The dose of a glue valve is trimmed by limiting how far its needle lifts. This part is the adjustable stop, set by hand from above.

- Heights count from the valve's underside. The needle's end stands at 67 when shut; the lift must be adjustable from 0.2 to 2.
- The valve's cap has an M8 × 0.75 thread from 85 to 95. A lock nut, 4 high and 13 across flats, sits on top of it and needs room for a spanner.
- Below the thread the part passes through a spring of 9.2 inside diameter.
- The needle strikes it with up to 131 N, several thousand times an hour.
- A plate stands 15 from the axis, from height 28 to 153.
- Splashes of water-based glue; wiped daily. 12 a year.

Turned in one piece from 303 bar, it resists the glue and cuts cleanly on a small lathe. The thread runs from the tip almost to the knob, and at 8 mm passes inside the spring with 0.6 mm all round.

With the lift at 2 mm the tip stands at 69. The fine pitch makes 0.05 mm of lift a turn of 24°, easy to set by hand; the range from 0.2 to 2 takes 2.4 turns.

The knob is 13 across and 14 long, which leaves 8.5 mm to the plate beside it. It begins at 110, 11 mm above the lock nut and still 9 mm with the lift at nothing, so a thin spanner gets in. The nut goes on from the tip before the screw enters the cap.

A thread relief under the knob and a chamfer at the tip finish it. On a smooth knob, fingers wet with glue slip, and can't hold the setting surely while the lock nut is tightened. So it has a straight knurl of 1 mm pitch: 41 grooves, 0.4 mm deep, that run out in its chamfers. The blow of 131 N is small for an M8 thread 10 mm long.

The model, in OpenSCAD:

```openscad
// Stroke screw.

$fn = 96;

NEEDLE_TOP = 67;
LIFT = 2;
STROKE_PITCH = 0.75;
KNOB_D = 13;
KNOB_Z = 110;
KNOB_H = 14;
KNURL_PITCH = 1;
KNURL_DEEP = 0.4;
STROKE_THREAD = [8, STROKE_PITCH];
RELIEF = 2;

// Neck diameter for a thread [d, pitch], to a tenth.
function relief(thread) = round((thread[0] - 1.4 * thread[1]) * 10) / 10;

// Revolves an outline of [diameter, z] about z.
module turned(points) {
    rotate_extrude()
        polygon([for (p = points) [p[0] / 2, p[1]]]);
}

// The grooves of the knob's straight knurl; they run out in its chamfers.
module knurl() {
    grooves = round(PI * KNOB_D / KNURL_PITCH);
    for (k = [0 : grooves - 1])
        rotate([0, 0, k * 360 / grooves])
            translate([KNOB_D / 2, 0, KNOB_Z])
                linear_extrude(height = KNOB_H)
                    polygon([[-KNURL_DEEP, 0], [0, -KNURL_DEEP], [KNURL_DEEP, 0], [0, KNURL_DEEP]]);
}

tip = NEEDLE_TOP + LIFT;
top = KNOB_Z + KNOB_H;
d = STROKE_THREAD[0];
neck = relief(STROKE_THREAD);

difference() {
    turned([
        [0, tip],
        [neck, tip],
        [d, tip + 0.5],
        [d, KNOB_Z - RELIEF],
        [neck, KNOB_Z - RELIEF],
        [neck, KNOB_Z],
        [KNOB_D - 1, KNOB_Z],
        [KNOB_D, KNOB_Z + 0.5],
        [KNOB_D, top - 1],
        [KNOB_D - 2, top],
        [0, top]
    ]);
    knurl();
}
```
